I'd like you to take on the propeller blade for the drone's clockwise rotors, seen from above. Two rotors with two blades each make 8,000 a year.

The blade pivots on a fixed sleeve, 14 mm outside, 40 mm from the rotor's axis. There it lies between two flat washers, 14.2 × 30 mm, with room for 12.2 mm between them, and the hub's middle block starts 23.5 mm inboard of the pivot. It swings freely, is thrown straight by the spin and folds for transport. The rotor's diameter may not pass 1,100 mm.

A pair has to lift 172 N in hover at about 2,600 rpm for some 2.1 kW at the shaft, and must stand 333 N in a gust. Count on 3,500 rpm at most. It meets spray, dust, sun and the odd maize leaf, and customers will handle it roughly.

At this volume a twisted blade should come finished from a mould, so it's PA6 with 30% glass. The tip lies 546 mm from the axis, near the limit, since a larger disc needs less power. The chord peaks at 82 mm, or 79 seen from above, and the pitch falls from 15.5° there to 6° at the tip.

Spin sets the root. About 0.17 kg at 0.24 m and 367 rad/s pulls 5.5 kN. The eye is 38 mm across and 12 thick, with a 14.25 mm bore: 5,500 / (23.75 × 12) = 19 MPa on average. I estimate the peak at the bore at 86 MPa, against about 110 for the material. That margin is thin and needs a spin test.

Thick nylon would sink and hold voids. Fourteen blind holes core the eye from below, placed so that the section each side of the bore stays whole, and four slots core the shank. The shank is an oval, 10.6 mm thick, that blends into an aerofoil of about 6.5 mm.

The model, in FreeCAD:

```python
"""Blade CW. The origin is on the pivot's axis, 40 mm from the rotor's, halfway up the eye; x runs out to the tip, z up."""

import FreeCAD as App
import Part
from FreeCAD import Vector
from math import acos, cos, radians, sqrt, tan

HUB_PAD = 13
BLADE_EYE = 38
BLADE_ROOT = 12
BLADE_WASHER = 1
EYE_CORES, EYE_CORE_D, EYE_CORE_DEEP, EYE_CORE_CIRCLE = 14, 3, 9, 27  # blind holes from below
BLADE_PLAY = 0.2  # the bolt clamps the sleeve and leaves the blade free
HUB_TOWER = HUB_PAD + BLADE_ROOT + 2 * BLADE_WASHER + BLADE_PLAY
SLEEVE = (8.2, 14, HUB_TOWER - HUB_PAD)
BLADE = [(8, 14.5, -14.5, 0, 10.6, 0), (35, 19, -23, 8, 8.4, 0), (70, 26, -38, 15, 6.6, 0), (110, 31, -48, 15.5, 6.5, 1),
         (160, 32, -47, 14, 6.5, 1.5), (240, 29, -40, 10.5, 6.2, 1.5), (330, 24, -31, 8.5, 5.2, 0.5), (420, 18, -22, 7, 3.8, -1),
         (480, 13, -16, 6.5, 2.7, -2.5), (506, 7, -13, 6, 2, -3)]
SHANK_END, SHANK_SLOTS = 62, [(-10.2, 15, 3, -1, 0), (-4.5, 16, 4, 0, 0.8), (2.3, 16, 5, 0.3, 2.7), (8.8, 15, 6, 0.3, 4.5)]
Z = Vector(0, 0, 1)


def slope(angle):
    return tan(radians(angle))


def outline(points, z, inset=0):
    """The wire at height z of a convex, counterclockwise polygon of (x, y, corner radius), moved inward by inset."""
    corners = []
    for k, point in enumerate(points):
        before, here, after = (Vector(*points[(k + i) % len(points)][:2], z) for i in (-1, 0, 1))
        a, b = (here - before).normalize(), (after - here).normalize()
        here = here + Z.cross(a + b) * (inset / (1 + a.dot(b)))
        r = point[2] - inset
        half = acos(a.dot(b)) / 2
        corners.append([here - a * (r * tan(half)), here + (b - a).normalize() * (r / cos(half) - r), here + b * (r * tan(half))])
    edges = []
    for corner, following in zip(corners, [*corners[1:], corners[0]]):
        edges.append(Part.Arc(*corner).toShape())
        edges.append(Part.LineSegment(corner[-1], following[0]).toShape())
    return Part.Wire(edges)


def pad(points, z0, z1, draft):
    """Extrudes an outline from z0 up to z1; it narrows towards z1."""
    return Part.makeLoft([outline(points, z0), outline(points, z1, (z1 - z0) * slope(draft))], True, True)


def camber_point(station, t):
    """A point of the section's middle line, t of the way from the leading edge."""
    x, lead, trail, pitch, _, rise = station
    y = lead + (trail - lead) * t
    return Vector(x, y, rise + y * slope(pitch) + min(pitch, 6) / 50 * (lead - trail) * t * (1 - t))


def aerofoil(station):
    """A cambered section with a round nose and a 0.9 mm trailing edge; towards the root it fills out into an oval shank."""
    thick, shank = station[4], max(0, (BLADE[2][0] - station[0]) / (BLADE[2][0] - BLADE[0][0]))

    def skin(t, side):
        foil = 1.4845 * sqrt(t) - 0.63 * t - 1.758 * t ** 2 + 1.4215 * t ** 3 - 0.518 * t ** 4  # NACA four-digit
        half = (thick - 0.9 * t) * (foil + shank * (sqrt(t * (1 - t)) - foil)) + 0.45 * t + 2 * shank * t ** 8
        return camber_point(station, t) + Z * (side * half)

    steps = (0.015, 0.07, 0.2, 0.4, 0.7, 1)
    points = [skin(t, 1) for t in reversed(steps)] + [skin(0, 0)] + [skin(t, -1) for t in steps]
    run = [-sqrt(t) for t in reversed(steps)] + [0.0] + [sqrt(t) for t in steps]
    curve = Part.BSplineCurve()
    curve.interpolate(Points=points, Parameters=run)
    return Part.Wire([curve.toShape(), Part.LineSegment(points[-1], points[0]).toShape()])


def make_blade_ccw():
    blade = Part.makeLoft([aerofoil(station) for station in BLADE], True, False, False, 8)
    r, face = BLADE_EYE / 2, BLADE_ROOT / 2
    profile = [(0, face), (r - 0.2, face), (r, 1.4), (r, -1.4), (r - 0.2, -face), (0, -face), (0, face)]
    eye = Part.Face(Part.makePolygon([Vector(-x, 0, z) for x, z in profile])).revolve(Vector(0, 0, 0), Z, 360)
    blade = blade.fuse(eye).removeSplitter()

    # the eye stays whole at each side, where it carries the blade's pull
    core = Part.makeCone(EYE_CORE_D / 2, EYE_CORE_D / 2 - EYE_CORE_DEEP * slope(0.5), EYE_CORE_DEEP,
                         Vector(EYE_CORE_CIRCLE / 2, 0, -face))
    blade = blade.cut([core.rotated(Vector(0, 0, 0), Z, 360 * k / EYE_CORES) for k in range(EYE_CORES)])

    for y, start, fan, floor, rise in SHANK_SLOTS:
        slot = pad([(start, y - 1.6, 0.8), (SHANK_END, y + fan - 1.6, 0.8), (SHANK_END, y + fan + 1.6, 0.8), (start, y + 1.6, 0.8)], -9, 9, 1.5)
        below = Part.makeBox(100, 100, 30, Vector(-20, -50, -30))
        below.Placement = App.Placement(Vector(start, 0, floor), App.Rotation(Vector(0, 1, 0), -rise))
        blade = blade.cut(slot.common(below))

    return blade.cut(Part.makeCylinder((SLEEVE[1] + 0.25) / 2, 2 * BLADE_ROOT, Vector(0, 0, -BLADE_ROOT)))


result = make_blade_ccw().mirror(Vector(0, 0, 0), Vector(0, 1, 0))
Part.show(result)
```
